Ten of these hold the H13 cell of an air shower against its seat: 3000 a year. Whoever changes the filter does it by feel, so tightening must end at the right gasket squeeze without a torque wrench.

Datum is an M6 stud that stands 14 out of the seat plate. The cell's side is 19 mm away from the stud's axis. Its frame is 69 deep and 20 wide, with filter paper inside that must not be touched. The gasket under it is 8 thick and should end at 5.5. On the other side of the stud, 22.8 away, a 20 mm high wall rises from the plate out of a 2 mm inside bend. Air at up to 320 Pa pushes the 610 x 610 cell off its seat. A socket must fit over the nut. The clamps stand in filtered air.

Let the metal set the squeeze. The clamp is a Z whose foot is drawn flat on the plate. Its toe then stands 74.5 above it, which is the frame's 69 plus 5.5 of gasket. Once the foot is down, more torque changes nothing.

The cell goes in first, and the clamps after it. The web stands 3 clear of the cell, so the clamp goes down beside it without scraping. The toe covers 17 of the frame's 20 mm and stays off the paper. The foot ends 19 beyond the stud, just short of the bend beside it. From the stud's axis to the web there are 13 mm, enough for a socket over the M6 nut.

Air pushes with 320 Pa x 0.61² = 119 N, only 12 N a clamp; the gasket's own push comes on top. The strip is 40 wide in 3 mm galvanised steel, so the long web stays stiff. It is laser cut with its 6.6 hole and folded twice.

The model, in FreeCAD:

```python
"""Filter clamp. Origin on its stud. Drawn home, its toe squeezes the filter's gasket by 31%."""

import FreeCAD as App
import Part
from FreeCAD import Vector

T_BAR = 3
CLEAR = {2.9: 3.2, 3: 3.2, 4: 4.5, 5: 5.5, 6: 6.6}  # ISO 273
HEPA = 610
HEPA_DEPTH = 69
HEPA_FRAME = 20
HEPA_GAP = 5.5
CLAMP_X = 324
CLAMP_WIDTH = 40
CLAMP_FOOT = 19
CLAMP_WEB = 3


def bent(points, t, width):
    """Folded sheet, its section in XZ, centred on y. The metal lies left of the line; each inside radius is t."""
    line = [Vector(x, -width / 2, z) for x, z in points]
    ways = [(b - a).normalize() for a, b in zip(line, line[1:])]
    lefts = [Vector(-w.z, 0, w.x) for w in ways]
    other = [p + (a + b) * (t / (1 + a.dot(b))) for p, a, b in zip(line, lefts[:1] + lefts, lefts + lefts[-1:])]
    section = Part.Face(Part.makePolygon(line + other[::-1] + line[:1]))
    sheet = section.extrude(Vector(0, width, 0))
    for k in range(1, len(line) - 1):
        inner, outer = (other[k], line[k]) if ways[k - 1].cross(ways[k]).y < 0 else (line[k], other[k])
        for corner, r in ((inner, t), (outer, 2 * t)):
            middle = corner + Vector(0, width / 2, 0)
            sheet = sheet.makeFillet(r, [e for e in sheet.Edges if e.CenterOfMass.isEqual(middle, 1e-4)])
    return sheet


web, high = HEPA / 2 + CLAMP_WEB - CLAMP_X, HEPA_GAP + HEPA_DEPTH
part = bent([(web - HEPA_FRAME, high), (web, high), (web, 0), (CLAMP_FOOT, 0)], T_BAR, CLAMP_WIDTH)
part = part.cut(Part.makeCylinder(CLEAR[6] / 2, T_BAR + 2, Vector(0, 0, -1)))

result = part
Part.show(result)
```
